This bracket carries a servo and the sliding pin that holds a parcel under a drone. Datum: the servo's output axis where it crosses the plane of the ears' underside. x runs along the case, y up, z along the output.

The case is 40.4 × 20 mm, centred at x = −10.1. Its ears have holes 49.5 × 10 apart about that centre. The tray's underside lies at y = 14, with holes for M3 screws from above at x = −30 and 10, z = 6.

The pin is 3.97 mm thick and runs along x at y = −19, z = 7, in three bushes 5.5 outside and 4 long. Its tip moves from x = −37.5 to −25.4. Its head, 11 mm across, comes no nearer than x = 15.7. A flat link joins the servo's crank to this head; its underside sweeps past at z = 11.7, and the bracket must stay below it. A ring, 25 mm outside and 4 thick, hangs on the pin near x = −29.5 and must hang plumb.

Load: 98 N down, twice that in a gust; 57 N along the pin. Wet and dusty. Four per drone, 800 a year.

The pin must slide freely under load, so its three bushes have to line up. I mill the bracket in one piece from 7075-T6 and bore all three seats in one straight 5.5 mm pass.

Two cheeks form a fork with a 7 mm gap, which gives the 4 mm ring 3 mm of play. A third cheek, 31 mm behind, guides the pin's tail and stops short of its head. Between the cheeks the web is cut back to y = −14, which clears the ring by about 1 mm, so it hangs plumb. The cheeks' lower corners are rounded 5 mm.

The web is 4 mm thick, with a 41.8 × 20.7 mm window for the case and four M3 threads for its ears.

A 3 mm flange lies against the tray, tapped M3 in two places. The front screw sits almost straight above the ring, so the parcel hardly bends the bracket.

The part in build123d (millimetres):

```python
"""Release bracket."""

from functools import cache
from build123d import *

SERVO = (40.4, 20)
SERVO_AXIS = 10.1
SERVO_HOLES = (49.5, 10)
WEB_X, WEB_T, WEB_HALF, WEB_BLEND, WINDOW_PLAY, WEB_CORNER = (-40, 20), 4, 14, 3.2, 0.7, 1.6  # bracket, in the servo's own axes
FLANGE_T, FLANGE_SCREWS, FLANGE_SCREW_Z = 3, (-30, 10), 6
CHEEKS, CHEEK_Y, CHEEK_H, CHEEK_ROUND = ((-40, -33), (-26, -21), (10, 15)), -24.5, 11.5, 5  # the fork's two, and a guide for the pin's tail
PIN_BUSH = (5.5, 4, 4)
PIN_Y = -19
PIN_Z = 7
SERVO_MID = SERVO_AXIS - SERVO[0] / 2
DOWN = (0, 0, -1)
ON_FLOOR = (Align.CENTER, Align.CENTER, Align.MIN)


def facing(at, way):
    """A place whose z points that way."""
    return Plane(at, z_dir=way).location


def grid(width, length, x=0, y=0):
    return [(x + a * width / 2, y + b * length / 2) for a in (-1, 1) for b in (-1, 1)]


def box(xs, ys, zs, mode=Mode.ADD):
    with Locations((sum(xs) / 2, sum(ys) / 2, sum(zs) / 2)):
        Box(*(abs(b - a) for a, b in (xs, ys, zs)), mode=mode)


def hole(at, way, d, depth, lead_in=0):
    with Locations(facing(at, way)):
        Cylinder(d / 2, depth, align=ON_FLOOR, mode=Mode.SUBTRACT)
        if lead_in:
            Cone(d / 2 + lead_in, d / 2 - lead_in, 2 * lead_in, align=ON_FLOOR, mode=Mode.SUBTRACT)


def round_corners(sketch, points, radius):
    """Rounds the corners of a sketch that lie nearest to the points."""
    fillet([sketch.vertices().sort_by_distance((*p, 0))[0] for p in points], radius)


def bracket_web():
    """It is cut away between the cheeks, so that a load ring hangs plumb."""
    teeth = [corner for a, b in CHEEKS for corner in ((a, -WEB_HALF), (a, CHEEK_Y), (b, CHEEK_Y), (b, -WEB_HALF))][1:]
    roots = [corner for corner in teeth if corner[1] == -WEB_HALF]
    with BuildSketch() as web:
        Polygon(*teeth, (WEB_X[1], -WEB_HALF), (WEB_X[1], WEB_HALF), (WEB_X[0], WEB_HALF), align=None)
        round_corners(web, roots[:2], WEB_CORNER)
        round_corners(web, roots[2:], WEB_BLEND)
    return web.sketch


def servo_window():
    with BuildSketch() as window:
        with Locations((SERVO_MID, 0)):
            RectangleRounded(SERVO[0] + 2 * WINDOW_PLAY, SERVO[1] + WINDOW_PLAY, WEB_CORNER)
    return window.sketch


@cache
def make_release_bracket():
    """In the servo's axes: z is its output, +y is up, and the fork lies ahead at -x."""
    inner = WEB_HALF - FLANGE_T
    with BuildPart() as bracket:
        extrude(bracket_web(), -WEB_T)
        extrude(servo_window(), -WEB_T, mode=Mode.SUBTRACT)
        for x, y in grid(*SERVO_HOLES, x=SERVO_MID):
            hole((x, y, 0), DOWN, 3, WEB_T)
        box(WEB_X, (inner, WEB_HALF), (0, CHEEK_H))
        for cheek in CHEEKS:
            box(cheek, (CHEEK_Y, -inner), (0, CHEEK_H))
        fillet(bracket.edges().filter_by(Axis.X).group_by(Axis.Y)[0], CHEEK_ROUND)
        hole((WEB_X[0], PIN_Y, PIN_Z), (1, 0, 0), PIN_BUSH[0], WEB_X[1] - WEB_X[0])
        for x in FLANGE_SCREWS:
            hole((x, WEB_HALF, FLANGE_SCREW_Z), (0, -1, 0), 3, FLANGE_T)
    return bracket.part


result = make_release_bracket()
```
